A cleaning station has two removable water tanks, and each is carried to the sink by its lid. Datum: the tank's middle, heights from its rim.

- Rim 130 × 202, corner radii 27 in front and 17 behind. A silicone ring 126.6 × 198.6 outside, 3 wide, seals on it.
- Hinge: 3 mm pin along x at y = 106, z = 1; the tank's lugs fill x = ±15 to ±18.5. Opens by 115°.
- Latch: 45 wide, turning on a 3 mm pin at y = −103.3, z = 17.5, with arms at x = ±19.3 to ±22.5.
- Load: a full tank of 4 kg, doubled for jerks, 80 N at the grip.
- Water is pumped out with the lid shut, so air must get in.
- On one side a neighbouring cover stands 69 from the middle.
- A strip 31.3 × 111.7, 1.7 thick and with corner radii of 2, is welded into the top of the grip, flush or just below.
- 100,000 a year.

The lid is also the carrying handle, so the grip sets its form. A channel 110 mm wide runs across the top, and a bar 40 mm wide bridges it with 19 mm of finger room below.

The bar is 13 mm deep and hollowed from above, which spares a solid block in the mould. Its walls are not even: the sides are some 4 mm thick, the floor 2.5 and the middle rib under 2, so the sides cool last and may show slight sinks. With 80 N in the middle of the 110 mm span, the moment is 2,200 N mm. On a section of about 3,000 mm⁴ that gives some 6 MPa, low for ABS.

Elsewhere the walls are 2 to 3 mm. The skirt follows the tank's rim, and its inside, 126 × 198 mm, grips the silicone ring by 0.3 mm a side.

The hinge lugs stand just outside the tank's lugs and turn freely on the pin. The latch lugs fit between the latch's arms and hold their pin tight. A 2 mm vent lies under the bar, out of the way of splashes. Two slides core the pin holes and the space under the handle.

The model, in CadQuery:

```python
"""Tank lid. x and y count from the tank's middle, z from the ground under the station: the tank's rim is at z = 401."""

import cadquery as cq

DRAFT = 0.6
DEEP_DRAFT = 1
ROOT_R = 1  # in inside corners
PRESS = 0.06  # steel pins in plastic; their knurls stand 0.1 a side prouder and are not drawn
BOX_TOP = 450
RIM_HALF = (65, 101)
RIM_R = (27, 17)
LID_HALF, LID_CORNER, SKIRT_Z, LID_WALL = (62, 98), (24, 14), (403, 411), 3
RECESS_Y = 55
RECESS_Z = 418
BAR_W = 40
BAR_Z = 437
HINGE_AT, LATCH_AT, HINGE_PIN = (106, 402), (-103.3, 418.5), (3, 45)  # from the tank's middle


def tub(half, radii, grow=0):
    """A rectangle with one radius in front and another behind."""
    return (
        cq.Sketch()
        .rect(2 * (half[0] + grow), 2 * (half[1] + grow))
        .vertices("<Y")
        .fillet(radii[0] + grow)
        .reset()
        .vertices(">Y")
        .fillet(radii[1] + grow)
        .reset()
    )


def lid_recess(grow=0, reach=80):
    """The way for the fingers across a lid; it widens from the middle to both sides."""
    y, z, top = RECESS_Y + grow, RECESS_Z - grow, BOX_TOP + 5
    section = (
        cq.Sketch()
        .polygon([(-y, z), (y, z), (y + 0.6, top), (-y - 0.6, top), (-y, z)])
        .vertices("<Y")
        .fillet(2 + grow)
        .reset()
    )
    return cq.Workplane("YZ").placeSketch(section).extrude(reach, taper=-DRAFT).mirror("YZ", union=True)


w, (low, ledge) = LID_WALL, SKIRT_Z

# outside: the box on its rim
rim = (
    cq.Workplane("XY", origin=(0, 0, low))
    .placeSketch(tub(RIM_HALF, RIM_R))
    .extrude(ledge - low, taper=DEEP_DRAFT)
)
lid = (
    cq.Workplane("XY", origin=(0, 0, ledge))
    .placeSketch(tub(LID_HALF, LID_CORNER))
    .extrude(BOX_TOP - ledge, taper=DRAFT)
    .faces(">Z")
    .edges()
    .fillet(2)
    .union(rim)
    .edges(
        cq.selectors.BoxSelector(
            (-LID_HALF[0] - 1, -LID_HALF[1] - 1, ledge - 1),
            (LID_HALF[0] + 1, LID_HALF[1] + 1, ledge + 1),
            boundingbox=True,
        )
    )
    .fillet(ROOT_R)
)

# room for the tank's rim
skirt_room = (
    cq.Workplane("XY", origin=(0, 0, low))
    .placeSketch(tub(RIM_HALF, RIM_R, grow=-2))
    .extrude(ledge - 2.5 - low, taper=DRAFT)
    .faces(">Z")
    .edges()
    .fillet(ROOT_R)
)
lid = lid.cut(skirt_room)


def room_edge(edge):
    """The edges round the room's ceilings, and those where the recess meets its side walls."""
    c = edge.Center()
    ceiling = c.z > BOX_TOP - w - 0.1
    side = c.z > ledge + 1 and abs(c.x) > LID_HALF[0] - w - 4 and abs(c.y) < RECESS_Y + w + 4
    return ceiling or side


# room inside the box, around the recess
room = (
    cq.Workplane("XY", origin=(0, 0, ledge - 4))
    .placeSketch(tub(LID_HALF, LID_CORNER, grow=-w))
    .extrude(BOX_TOP - w - (ledge - 4), taper=DRAFT)
    .cut(lid_recess(w))
    .edges()
    .filter(room_edge)
    .fillet(w / 2)
)
lid = lid.cut(room).cut(lid_recess())

# vent under the handle
vent = cq.Workplane("XY", origin=(8, 0, RECESS_Z - w - 1)).circle(1).extrude(w + 2)
lid = lid.cut(vent)

# the handle bridges the recess
handle = (
    cq.Workplane("XY", origin=(0, 0, BAR_Z))
    .rect(BAR_W, 2 * (RECESS_Y + 1.5))
    .extrude(BOX_TOP - BAR_Z, taper=DEEP_DRAFT)
)
handle_top = (
    cq.Workplane("XY", origin=(0, 0, BOX_TOP - 2))
    .rect(BAR_W - 8.4, 2 * (RECESS_Y + 1))
    .extrude(2)
    .edges("|Z")
    .fillet(2)
)
x0, x1 = 0.8, BAR_W / 2 - 4.2
handle_rooms = (
    cq.Workplane("XY", origin=((x0 + x1) / 2, 0, BOX_TOP - 2))
    .placeSketch(cq.Sketch().rect(x1 - x0, 2 * (RECESS_Y - 0.4)).vertices().fillet(1.5).reset())
    .extrude(-(BOX_TOP - 2 - (BAR_Z + 2.5)), taper=DEEP_DRAFT)
    .faces("<Z")
    .edges()
    .fillet(ROOT_R)
    .mirror("YZ", union=True)
)
lid = lid.union(handle).cut(handle_top).cut(handle_rooms)

# hinge lugs
y, z = HINGE_AT
hinge_lugs = (
    cq.Workplane("YZ", origin=(18.8, 0, 0))
    .polyline(
        [
            (RIM_HALF[1] - 1, ledge - 0.5),
            (RIM_HALF[1] - 1, low),
            (y - 4, low),
            (y - 4, z - 4),
            (y + 4, z - 4),
            (y + 4, z + 2.5),
            (y - 4, ledge - 0.5),
        ]
    )
    .close()
    .extrude(22.3 - 18.8)
    .edges("|X and (<Z or >Y)")
    .fillet(3.9)
    .mirror("YZ", union=True)
)
hinge_hole = cq.Workplane("YZ", origin=(-23, y, z)).circle((HINGE_PIN[0] + 0.2) / 2).extrude(46)
lid = lid.union(hinge_lugs).cut(hinge_hole)

# latch lugs, their flanks drafted upwards
y, z = LATCH_AT
x0, x1 = 15.5, 19
flanks = (
    cq.Workplane("XY", origin=((x0 + x1) / 2, 0, low))
    .rect(x1 - x0, 1200)
    .extrude(z + 4 - low, taper=DRAFT)
)
latch_lugs = (
    cq.Workplane("YZ", origin=(x0, 0, 0))
    .polyline(
        [
            (-LID_HALF[1] + 1, z - 1),
            (y + 3, z - 1),
            (y + 3, z + 3),
            (y - 3, z + 3),
            (y - 3, low),
            (-RIM_HALF[1] + 1, low),
            (-RIM_HALF[1] + 1, ledge - 1),
            (-LID_HALF[1] + 1, ledge - 1),
        ]
    )
    .close()
    .extrude(x1 - x0)
    .edges("|X and >Z")
    .fillet(2.95)
    .intersect(flanks)
    .mirror("YZ", union=True)
)
latch_hole = cq.Workplane("YZ", origin=(-20, y, z)).circle((HINGE_PIN[0] - PRESS) / 2).extrude(40)
lid = lid.union(latch_lugs).cut(latch_hole)

result = lid
```
